One turn of a module's shaft must move its toothed belt 200 mm, and this wheel does it.

Requirements:
- Belt: HTD 5M, 5 mm pitch, 30 mm wide, wrapped half round.
- Shaft: a seat 34.06 mm in diameter and 37 mm long, from a shoulder to a bearing. Its key is 10 mm wide and 28 mm long with round ends, 18 mm of it straight, and stands 3 mm out of the seat.
- Two side flanges, 1.5 mm thick with a 50 mm bore, must be held permanently without loose fasteners.
- The housing's chamber is 68 mm in diameter.
- Torque: up to 30 N m, reversing, with no play on the shaft.
- Indoors, dry; 400 a year.

At 5 mm pitch, 200 mm a turn means 40 teeth and an outside diameter of 62.5 mm. I start from toothed aluminium bar and turn it, so no teeth need cutting here. The toothed part is 32 mm wide, 2 mm more than the belt.

Reversing torque would work a sliding fit loose. The bore is therefore 34.00 mm for the 34.06 mm seat, and the pulley is shrunk on. Heated by 130 °C, the bore grows 34 × 23×10⁻⁶ × 130 = 0.10 mm and slips over. The keyway is a second path: 30 N m puts 1,765 N on the key, or 33 MPa over 18 x 3 mm.

A 50 mm hub on each side carries a flange. A thin lip on its face is rolled outwards to 52 mm, which traps the flange's 50 mm bore without screws. About 8 mm of metal remains between keyway and tooth gaps.

The model, in FreeCAD:

```python
"""Pulley. With both lips rolled over the flanges."""

from math import atan2, cos, pi, sin, sqrt
import FreeCAD as App
import Part
from FreeCAD import Vector

LEAD_IN = 0.4
BELT_PITCH = 5
TEETH = 40
LEAD = TEETH * BELT_PITCH
PITCH_R = LEAD / (2 * pi)
PULLEY_R = PITCH_R - 0.57
GROOVE_DEPTH, GROOVE_R, TOOTH_TIP_R = 2.2, 1.6, 0.45
PULLEY_W, PULLEY_HUB_D = 32, 50
FLANGE_T = 1.5
FLANGE_GRIP = 0.04
LIP_BORE = 48
BEAD_D = 52
BEAD_H = 0.7
PULLEY_L = PULLEY_W + 2 * FLANGE_T
PULLEY_BORE = 34
KEY_W = 10
KEY_HUB = 3.3
SIDES = (-1, 1)


def mouth(d, side, size=LEAD_IN):
    return Part.makeCone(d / 2 + size, d / 2, size, Vector(0, 0, side * PULLEY_L / 2), Vector(0, 0, -side))


def tooth_gap():
    """The points of a round-bottomed HTD gap on +x, from tip to tip, and of the land after it."""
    y = GROOVE_R + TOOTH_TIP_R
    x = sqrt((PULLEY_R - TOOTH_TIP_R) ** 2 - y ** 2)
    tip_angle = atan2(y, x)
    mid_angle = (tip_angle - pi / 2) / 2
    half = [
        Vector(PULLEY_R - GROOVE_DEPTH + GROOVE_R, GROOVE_R, 0),
        Vector(x, GROOVE_R, 0),
        Vector(x + TOOTH_TIP_R * cos(mid_angle), y + TOOTH_TIP_R * sin(mid_angle), 0),
        Vector(PULLEY_R * cos(tip_angle), PULLEY_R * sin(tip_angle), 0),
    ]
    other_half = [Vector(p.x, -p.y, 0) for p in reversed(half)]
    bottom = Vector(PULLEY_R - GROOVE_DEPTH, 0, 0)
    land = [
        Vector(PULLEY_R * cos(a), PULLEY_R * sin(a), 0)
        for a in (pi / TEETH, 2 * pi / TEETH - tip_angle)
    ]
    return other_half + [bottom] + half + land


def pulley_section():
    gap = tooth_gap()
    edges = []
    for i in range(TEETH):
        turn = App.Rotation(Vector(0, 0, 1), i * 360 / TEETH)
        p = [turn.multVec(v) for v in gap]
        edges += [
            Part.Arc(p[0], p[1], p[2]).toShape(),
            Part.LineSegment(p[2], p[3]).toShape(),
            Part.Arc(p[3], p[4], p[5]).toShape(),
            Part.LineSegment(p[5], p[6]).toShape(),
            Part.Arc(p[6], p[7], p[8]).toShape(),
            Part.Arc(p[8], p[9], p[10]).toShape(),
        ]
    return Part.Face(Part.Wire(edges))


section = pulley_section()
section.translate(Vector(0, 0, -PULLEY_W / 2))
pulley = section.extrude(Vector(0, 0, PULLEY_W))
hub = Part.makeCylinder((PULLEY_HUB_D + FLANGE_GRIP) / 2, PULLEY_L, Vector(0, 0, -PULLEY_L / 2))

rims = []
for s in SIDES:
    base, axis = Vector(0, 0, s * PULLEY_L / 2), Vector(0, 0, s)
    bead = Part.makeCylinder(BEAD_D / 2, BEAD_H, base, axis)
    rims.append(bead.cut(Part.makeCylinder(LIP_BORE / 2, BEAD_H, base, axis)))

pulley = pulley.fuse(hub).multiFuse(rims).removeSplitter()

pulley = pulley.cut(Part.makeCylinder(PULLEY_BORE / 2, PULLEY_L, Vector(0, 0, -PULLEY_L / 2)))
for s in SIDES:
    pulley = pulley.cut(mouth(PULLEY_BORE, s))
pulley = pulley.cut(
    Part.makeBox(PULLEY_BORE / 2 + KEY_HUB, KEY_W, PULLEY_L, Vector(0, -KEY_W / 2, -PULLEY_L / 2))
)

result = pulley.removeSplitter()
Part.show(result)
```
